- When the air supply fails, staff in gloves turn a water valve with this part: seven turns for the full stroke.
- **Shaft:** 12 mm, horizontal, across the pipe. Measured from the valve's middle it ends at 132 mm and has a 4 mm cross hole at 108 mm.
- **Torque:** the shaft needs 5.7 Nm at worst, before bearing friction. The pull at the rim may not pass 100 N.
- **Room:** the next valve stands close by, so nothing may reach further out than 165 mm from the valve's middle. Inwards, the clutch parts end at 52 mm. Shaft and wheel shift 5.6 mm sideways when the clutch is released.
- **Surroundings:** a pump room that is hosed down.
- **Number:** 3,000 a year.

Rim pull sets the diameter. For 5.7 Nm, a 114 mm wheel would already take the full 100 N. At 172 mm the pull is 5.7 / 0.086 = 66 N, which leaves a third for bearing friction.

Cast iron in sand gives rim, spokes and hub in one piece, with only the bore, the pin hole and the hub's inner face to machine. Black paint keeps off rust.

The rim is 24 mm wide and 14 mm thick, a section a gloved hand can close around. Nine pairs of hollows, 2 mm deep on the outside and inside of its outer edge, give the fingers a hold when wet. Three spokes, about 24 mm wide, leave large windows between them.

The hub reaches inwards from the spokes, from 134 to 100 mm. That puts 32 mm of shaft inside it and brings the cross hole to 108 mm. The rim ends at 150 mm, so 15 mm of the allowed room stays free.

CAD program (CadQuery, mm):

```python
"""Handwheel, drawn with its shaft upright: z is the distance outwards from the valve's middle."""

import cadquery as cq

SHAFT_D = 12
WHEEL_D, WHEEL_X, RIM_W, RIM_T, HUB_X, HUB_END, HUB_D, HUB_PLATE_D, WHEEL_PIN_X = 172, 138, 24, 14, 100, 132, 30, 60, 108
SPOKE_W, SPOKE_ANGLE, GRIPS = 24, 160, 9


def rounded(points):
    """A polygon; a third number rounds that corner."""
    corners = [p[:2] for p in points]
    sketch = cq.Sketch().polygon([*corners, corners[0]])
    for p in points:
        if p[2:]:
            sketch = sketch.reset().vertices(cq.selectors.NearestToPointSelector((*p[:2], 0))).fillet(p[2])
    return sketch.reset()


def spun(points):
    return cq.Workplane("XZ").placeSketch(rounded(points)).revolve(360, (0, 0, 0), (0, 1, 0))


def wheel_casting(stock=2):
    outer, inner, plate = WHEEL_D / 2, WHEEL_D / 2 - RIM_T, HUB_PLATE_D / 2
    rim = spun([(outer, HUB_END), (outer - 0.5, WHEEL_X + RIM_W / 2, 5), (inner + 0.5, WHEEL_X + RIM_W / 2, 5), (inner, HUB_END),
                (inner + 0.3, WHEEL_X - RIM_W / 2, 5.5), (outer - 0.3, WHEEL_X - RIM_W / 2, 5.5)])

    grip = cq.Workplane("XY").sphere(26).rotate((0, 0, 0), (0, 0, 1), 90).val()
    for r in (outer + 23, inner - 23):  # finger grips
        rim = rim.cut(
            cq.Workplane("XY", origin=(0, 0, WHEEL_X + RIM_W / 2 + 1))
            .polarArray(r, SPOKE_ANGLE + 180 / GRIPS, 360, GRIPS)
            .eachpoint(lambda loc: grip.moved(loc), True)
        )

    # the windows are drawn with a spoke on +x, then turned to SPOKE_ANGLE
    windows = (
        cq.Sketch()
        .circle(inner + 1.5)
        .circle(plate - 2, mode="s")
        .parray(inner / 2 + 5, 0, 360, 3)
        .rect(inner, SPOKE_W, mode="s")
        .reset()
        .vertices()
        .fillet(14)
        .reset()
    )
    upper = (
        cq.Workplane("XY", origin=(0, 0, HUB_END))
        .placeSketch(windows)
        .extrude(12, taper=-3)
        .rotate((0, 0, 0), (0, 0, 1), SPOKE_ANGLE)
    )
    lower = upper.mirror("XY", (0, 0, HUB_END))
    spokes = (
        spun([(plate - 4, HUB_END - 11), (inner + 4, HUB_END - 1), (inner + 4, HUB_END + 7), (plate - 4, HUB_END + 0.5)])
        .cut(upper)
        .cut(lower)
    )

    hub = spun([(0, HUB_X - stock), (HUB_D / 2 - 0.5, HUB_X - stock), (HUB_D / 2 + 0.5, HUB_END - 13, 4), (plate - 0.5, HUB_END - 13, 3),
                (plate, HUB_END), (plate - 0.5, HUB_END + 2), (0, HUB_END + 2)])
    return rim.union(spokes).union(hub)


faced_off = cq.Workplane("XY").circle(HUB_D).extrude(HUB_X)
shaft_hole = cq.Workplane("XY", origin=(0, 0, HUB_X)).circle(SHAFT_D / 2).extrude(HUB_END - HUB_X + 3)
pin_hole = cq.Workplane("XZ", origin=(0, HUB_D / 2 + 0.5, WHEEL_PIN_X)).circle(4 / 2).extrude(HUB_D + 2)

result = wheel_casting().cut(faced_off).cut(shaft_hole).cut(pin_hole)
```
